- Connects a solenoid's steel can to the earth contact of its cable plug (EN 175301-803 form A).
- Datum: coil axis, heights upward from it; z along the axis from the coil's inner end.
- Contact: 6.3 wide across the axis and 0.8 thick, centred at z 28.5. Its tip stands 11 above the socket face, which is at height 28.5.
- Can: soft steel, outside radius 22.5, with an opening at the top that ends at z 24. The blade must be joined to it for good and conduct a fault current.
- A resin block, which ends at about z 33, is moulded round the lower part and must cover it.
- The plug is pushed on and pulled off by hand.
- 6,000 a year.

A permanent joint that conducts points to welding, so the blade is the same soft steel as the can, DC01. It is stamped from 0.8 mm strip, which is already the contact's thickness, and bent once. Nickel plating after welding protects contact and weld together.

The upright part is 6.3 mm wide and rises to 39.5 mm, 11 mm above the socket face. Its top corners are rounded by 1.5 mm to find the plug's slot.

The foot is 4.7 mm long and lies on the can for projection welding. A smooth foot would not gather the current, as the can's curve falls away only 0.2 mm at the foot's edges. So two projections, 2 mm across and 0.5 mm high, are pressed out toward the can, 3 mm apart across the foot at z 25.9, the middle of its flat. Each tapers to a 1 mm tip and leaves a dimple behind it. The weld melts them down, so that the foot settles on the can and the contact comes to its height. I bend the foot towards the coil's inner end. There it covers z 24.2 to 28.9, just past the can's opening, with about 4 mm of resin beyond it. Bent the other way, it would reach z 32.8 and almost break through the end of the block. The inside bend radius is 0.5 mm.

The part in build123d (millimetres):

```python
"""Earth blade. Its bent foot is projection welded to the can.

Y is the height from the coil axis. Z = 0 is the middle of the contact's thickness, 28.5 from the coil's inner end.
"""

from build123d import *

COIL_D = 45
BLOCK_TOP = 28.5
BLADE_W = 6.3
BLADE_T = 0.8
BLADE_H = 11
EARTH_FOOT, EARTH_R = 4.7, 0.5
WELD_D, WELD_TIP, WELD_H, WELD_PITCH, WELD_Z = 2, 1, 0.5, 3, -2.6  # two projections, which the weld melts down


def contact(foot):
    """The outline of a blade, from that height up."""
    with BuildSketch() as flat:
        with Locations((0, foot)):
            Rectangle(BLADE_W, BLOCK_TOP + BLADE_H - foot, align=(Align.CENTER, Align.MIN))
        fillet(flat.vertices().group_by(Axis.Y)[-1], 1.5)
    return flat.sketch


knee = COIL_D / 2 + BLADE_T + EARTH_R
with BuildPart() as blade:
    extrude(contact(knee), BLADE_T / 2, both=True)
    with BuildSketch(Plane.YZ) as foot:
        with Locations((COIL_D / 2, BLADE_T / 2)):
            Rectangle(BLADE_T, EARTH_FOOT, align=(Align.MIN, Align.MAX))
            Rectangle(2 * (BLADE_T + EARTH_R), BLADE_T, align=(Align.MIN, Align.MAX))
        for corner, radius in (((COIL_D / 2 + BLADE_T, -BLADE_T / 2), EARTH_R), ((COIL_D / 2, BLADE_T / 2), EARTH_R + BLADE_T)):
            fillet(foot.vertices().sort_by_distance((*corner, 0))[0], radius)
    extrude(amount=BLADE_W / 2, both=True)
    for y, mode in ((COIL_D / 2, Mode.ADD), (COIL_D / 2 + BLADE_T, Mode.SUBTRACT)):  # each projection, then the dimple behind it
        with Locations(*[Plane((x, y, WELD_Z), z_dir=(0, -1, 0)) for x in (-WELD_PITCH / 2, WELD_PITCH / 2)]):
            Cone(WELD_D / 2, WELD_TIP / 2, WELD_H, align=(Align.CENTER, Align.CENTER, Align.MIN), mode=mode)

result = blade.part
```
